Two small windows in a show figure's face glow from a blue lamp inside the head. Each needs a lens; that makes six a year.

The window is a round hole, 16.2 mm in diameter, through a printed face shell 2.5 mm thick. It stands square to the shell's surface, which curves gently around it. The edge of a skull cap lies about 20 mm from the hole's centre; stay clear of that.

The lens should look like a raised button from outside, hide the hole's edge, and spread the light so that the lamp's single points don't show. It goes in from outside, after the face is painted, and must not fall through. It carries no load, but people will touch it.

A lens this small, in a tinted colour and by the half-dozen, is best printed in milky, translucent resin with the tint in it. The part then glows throughout and has no paint to wear off.

It is one turned shape. A plug 16 mm in diameter and 2.5 mm long fills the hole flush with the inside of the face, with 0.1 mm all round for glue. Outside, a head 20 mm in diameter and 3 mm high overlaps the hole by 1.9 mm. The head stops the lens from falling through and hides the paint's edge. Its underside is flat; glue fills the small gap that the curved face leaves.

The rim is rounded to 2 mm, so it feels smooth. The lens is solid, 5.5 mm thick in all, which gives the milky resin depth to blur the lamp's points. Clear resin won't do, however strong its tint: tint dims light but doesn't scatter it, so the points and the hole's edge would show through.

The model, in CadQuery:

```python
"""Temple lens."""

import cadquery as cq

HEAD_WALL = 2.5
TEMPLE_D = 16

r = TEMPLE_D / 2

plug = cq.Workplane("XY").circle(r).extrude(-HEAD_WALL)
result = (
    cq.Workplane("XY")
    .circle(r + 2)
    .extrude(3)
    .faces(">Z")
    .edges()
    .fillet(2)
    .union(plug)
)
```
